We need the piece that joins a propeller to its motor on a six-rotor camera aircraft; 1,200 a year. Take the flat top of the motor's bell as datum. The flat is 24 mm across. A 5 mm shaft stands 2 mm out of its middle, and three M2.5 threads, 5.5 mm deep, lie 120° apart on a 7 mm radius.

The bought propeller has a hub 17 mm across and 7 mm thick, with a 5.05 mm bore. A 1 mm washer and an M5 lock nut 6.2 mm high hold it down. It must sit flat and be driven at whatever angle the user fits it.

At full power it turns at 7,500 rpm, pulls up with 22 N and takes 0.39 N m. Users remove propellers for transport, outdoors, with a socket key.

The propeller must run true, sit flat at any angle and survive repeated tightening. I turn flange and stud from one bar of 7075-T6, strong enough for a much-used M5 thread, then drill and groove the flange.

The flange is 21 mm across and 6 mm thick. A 5 mm pilot, 2.5 mm deep, centres it on the shaft and clears the shaft's end by 0.5 mm. The three screws carry the torque at about 19 N each (0.39 N m / 7 mm / 3). Their heads sit in 2.7 mm counterbores, below the face, so the hub never rests on them.

Fifteen vee grooves, 0.3 mm deep, lie between the screws from 6 mm radius outward. They bite into the hub, so the drive needs no fixed angle. The thread starts 1 mm below the hub's top, which lets the nut clamp fully while most of the hub sits on plain stud. The stud stands 24.5 mm above the flange.

CAD program (CadQuery, mm):

```python
"""Propeller adapter."""

import math
import cadquery as cq

LEAD_IN = 0.3
MOTOR_SHAFT = 5
ADAPTER_D = 21
ADAPTER_T = 6
ADAPTER_H = 30.5
ADAPTER_SCREW_R = 7
ADAPTER_PILOT = 2.5  # deep
ADAPTER_HOLE = 2.7
ADAPTER_SINK = (5, 2.7)  # counterbores, so that the propeller lies flat however it is turned
SERRATION = (6, 0.3)  # inner radius and depth of the vee grooves that bite into the propeller's hub
SERRATION_ANGLES = [a + d for a in (90, 210, 330) for d in range(-30, 31, 15)]
STUD_D = 5


def polar(r, angle):
    return r * math.cos(math.radians(angle)), r * math.sin(math.radians(angle))


ADAPTER_HOLES = [polar(ADAPTER_SCREW_R, a) for a in (30, 150, 270)]


def lathe(*points):
    """Turned shape from its half section (radius, z)."""
    return cq.Workplane("XZ").polyline(points).close().revolve(360, (0, 0), (0, 1))


r, s = ADAPTER_D / 2, STUD_D / 2
adapter = (
    lathe((0, 0), (r - LEAD_IN, 0), (r, LEAD_IN), (r, ADAPTER_T - 0.5), (r - 0.5, ADAPTER_T), (s, ADAPTER_T), (s, ADAPTER_H - 0.6), (s - 0.6, ADAPTER_H), (0, ADAPTER_H))
    .cut(cq.Workplane("XY").circle(MOTOR_SHAFT / 2).extrude(ADAPTER_PILOT))  # pilot on the motor's shaft
    .copyWorkplane(cq.Workplane("XY", origin=(0, 0, ADAPTER_T)))
    .pushPoints(ADAPTER_HOLES)
    .cboreHole(ADAPTER_HOLE, ADAPTER_SINK[0], ADAPTER_SINK[1])
)

start, depth = SERRATION
groove = (
    cq.Workplane("YZ")
    .workplane(offset=start)
    .polyline([(0, ADAPTER_T - depth), (1, ADAPTER_T - depth + 1), (-1, ADAPTER_T - depth + 1)])
    .close()
    .extrude(r)
)
for angle in SERRATION_ANGLES:
    adapter = adapter.cut(groove.rotate((0, 0, 0), (0, 0, 1), angle))

result = adapter
```
